Two small motors in a robot's wrist each drive a toothed belt. Each motor sits on a plate that slides 2 mm either way on a flat flank before it is screwed down. A fixed point is needed from which a screw can draw the plate back. Datum: the motor's middle position, on the flank.
- The plate has an upright lug. Its outer face is 60 mm behind the datum, with an M4 thread 12 mm above the flank.
- The tight belt pulls the plate away from the fixed point with about 100 N.
- Free space: 63 to 90 mm behind the datum, 25 mm to each side, 26 mm high under a cover.
- The flank can be tapped M4.
- The adjusting screw is turned from behind.
- Dry, closed room.
- 800 a year, two per robot.

A plain bar piece is enough: 12 mm long in the direction of pull, 34 wide and 16 high, milled from aluminium. Set with its middle 72 mm behind the motor, its front face is 6 mm from the lug, which leaves 4 mm when the plate is fully back.

The adjusting screw passes through a 4.5 mm cross hole 12 mm up, in line with the lug's thread. The height of 16 mm follows from that: an M4 head is 7 mm across and reaches 15.5 mm, so it bears fully on the rear face. The fixing screws' heads on top end at 20 mm, under the cover.

Two M4 screws, 11 mm either side of the cross hole, hold the block down. The belt's 100 N at 12 mm tips it with 1.2 N m about its front edge, 6 mm from the screws. That is 100 N per screw, little for an M4.

The model, in FreeCAD:

```python
"""Tension block. The origin lies on the flank under the block's middle, 72 mm behind the motor's middle position; x points to the motor, z away from the flank."""

import FreeCAD as App
import Part
from FreeCAD import Vector

X, Y, Z = Vector(1, 0, 0), Vector(0, 1, 0), Vector(0, 0, 1)
CLEARANCE = {3: 3.4, 4: 4.5, 5: 5.5, 6: 6.6, 8: 9, 10: 11, 16: 18}

BLOCK_SCREWS = (-11, 11)

BLOCK_H, TENSION_Z = 16, 12
BLOCK_L, BLOCK_W, BLOCK_R = 12, 34, 2

block = Part.makeBox(BLOCK_L, BLOCK_W, BLOCK_H, Vector(-BLOCK_L / 2, -BLOCK_W / 2, 0))
upright = [e for e in block.Edges if abs(e.CenterOfMass.z - BLOCK_H / 2) < 1e-6]
block = block.makeFillet(BLOCK_R, upright)

r = CLEARANCE[4] / 2
BLOCK_HOLES = [Part.makeCylinder(r, BLOCK_H + 2, Vector(0, y, -1), Z) for y in BLOCK_SCREWS]
BLOCK_CROSS_HOLE = Part.makeCylinder(r, BLOCK_L + 2, Vector(-BLOCK_L / 2 - 1, 0, TENSION_Z), X)

result = block.cut(BLOCK_HOLES + [BLOCK_CROSS_HOLE])
Part.show(result)
```
